The last gear of a mower's steering turns a leg through 165 degrees each way. Datum: kingpin axis and the top face of its upper bearing; z up, pinion toward +y, mm.

- Pinion: 18 teeth, module 1, 20 degrees, 39 from the axis, toothed from z 1 to 10. At mid-travel one of its teeth points at the kingpin. Total backlash 0.12.
- Kingpin: 20 diameter with flats 17 apart, facing ±x.
- The gear rests on the bearing's inner ring, 27 outside, and must not touch the outer ring. A nut clamps it at z 9.5.
- A pressed-in 5 mm pin at (0, -19.5) meets the end stops.
- Torque 4 N m, 8 N m peak.
- Greased, in a closed housing.
- 8,000 a year.

A centre distance of 39 mm with 18 pinion teeth leaves 60 teeth here. At 8,000 a year pressing and sintering pays: teeth, flats and holes come from one stroke, and only the stop pin's hole is reamed, to 4.975 mm for a press fit.

Peak torque puts 8 / 0.030 = 267 N on a tooth. Over 8 mm of width, with a form factor of 0.42, that is about 80 MPa at the root, modest for sintered steel. Each tooth is thinned by 0.06 mm, which is this gear's half of the backlash.

A short hub tapers to 26 mm at its foot, so it bears on the inner ring alone and holds the teeth 1.5 mm clear of the outer one. The bore has 0.04 mm a side on round and flats, and a chamfered mouth. Seven 10 mm holes take out metal that carries little; the stop pin has the eighth place.

The model, in CadQuery:

```python
"""Steering gear. Here z counts from the ground: the top face of the upper bearing, the brief's z 0, lies at 224."""

import math
import cadquery as cq

DOWEL_GRIP = 0.025  # of a pin in a reamed hole
LEAD_IN = 0.5
KINGPIN_BEARING = (20, 42, 12)  # 6004
UPPER_BEARING_Z = 212
KINGPIN_FLATS = 17
MODULE = 1
GEAR_TEETH = 60
BACKLASH = 0.12
GEAR_Z, GEAR_W, GEAR_HUB_D, HUB_TAPER = 225.5, 8, 26.5, 10
GEAR_TOP = GEAR_Z + GEAR_W
STOP_PIN_D = 5
STOP_PIN_R = 19.5


def tan(degrees):
    return math.tan(math.radians(degrees))


def polar(r, degrees):
    return r * math.cos(math.radians(degrees)), r * math.sin(math.radians(degrees))


def level(z):
    return cq.Workplane("XY", origin=(0, 0, z))


def gear_plan(plan, teeth):
    """Involute teeth of 20 degrees; the first points along +x."""
    pitch = MODULE * teeth / 2
    base, tip, root = pitch * math.cos(math.radians(20)), pitch + MODULE, pitch - 1.25 * MODULE
    involute = lambda r: math.degrees(math.tan(math.acos(base / r)) - math.acos(base / r))
    half = lambda r: 90 / teeth - math.degrees(BACKLASH / 4 / pitch) + involute(pitch) - involute(r)
    foot = root + 0.15
    middle = (foot + tip) / 2
    plan = plan.moveTo(*polar(foot, -half(foot)))
    for k in range(teeth):
        a = 360 * k / teeth
        plan = (
            plan.threePointArc(polar(middle, a - half(middle)), polar(tip, a - half(tip)))
            .threePointArc(polar(tip, a), polar(tip, a + half(tip)))
            .threePointArc(polar(middle, a + half(middle)), polar(foot, a + half(foot)))
            .threePointArc(polar(root, a + 180 / teeth), polar(foot, a + 360 / teeth - half(foot)))
        )
    return plan.close()


GEAR_HUB_Z = UPPER_BEARING_Z + KINGPIN_BEARING[2]
GEAR_HOLES, GEAR_HOLE_D = [polar(20.5, a) for a in range(-45, 270, 45)], 10
PUNCH_LAND = 0.15


def gear_bore(plan, grow=0):
    """A circle with two flats across x."""
    r = KINGPIN_BEARING[0] / 2 + 0.04 + grow
    x = KINGPIN_FLATS / 2 + 0.04 + grow
    y = math.sqrt(r**2 - x**2)
    return (
        plan.moveTo(x, -y)
        .lineTo(x, y)
        .threePointArc((0, r), (-x, y))
        .lineTo(-x, -y)
        .threePointArc((0, -r), (x, -y))
        .close()
    )


hub_height = GEAR_Z - GEAR_HUB_Z
hub = cq.Solid.makeCone(
    GEAR_HUB_D / 2,
    GEAR_HUB_D / 2 - hub_height * tan(HUB_TAPER),
    hub_height,
    cq.Vector(0, 0, GEAR_Z),
    cq.Vector(0, 0, -1),
)

gear = (
    gear_plan(level(GEAR_Z), GEAR_TEETH)
    .extrude(GEAR_W)
    .rotate((0, 0, 0), (0, 0, 1), 90 + 180 / GEAR_TEETH)
    .union(cq.Workplane(obj=hub))
    .cut(gear_bore(level(GEAR_HUB_Z)).extrude(GEAR_TOP - GEAR_HUB_Z))
    .cut(gear_bore(level(GEAR_HUB_Z), LEAD_IN + PUNCH_LAND).extrude(LEAD_IN, taper=45))
    .cut(level(GEAR_Z).pushPoints(GEAR_HOLES).circle(GEAR_HOLE_D / 2).extrude(GEAR_W))
    .cut(level(GEAR_Z).center(0, -STOP_PIN_R).circle((STOP_PIN_D - DOWEL_GRIP) / 2).extrude(GEAR_W))
)

result = gear
```
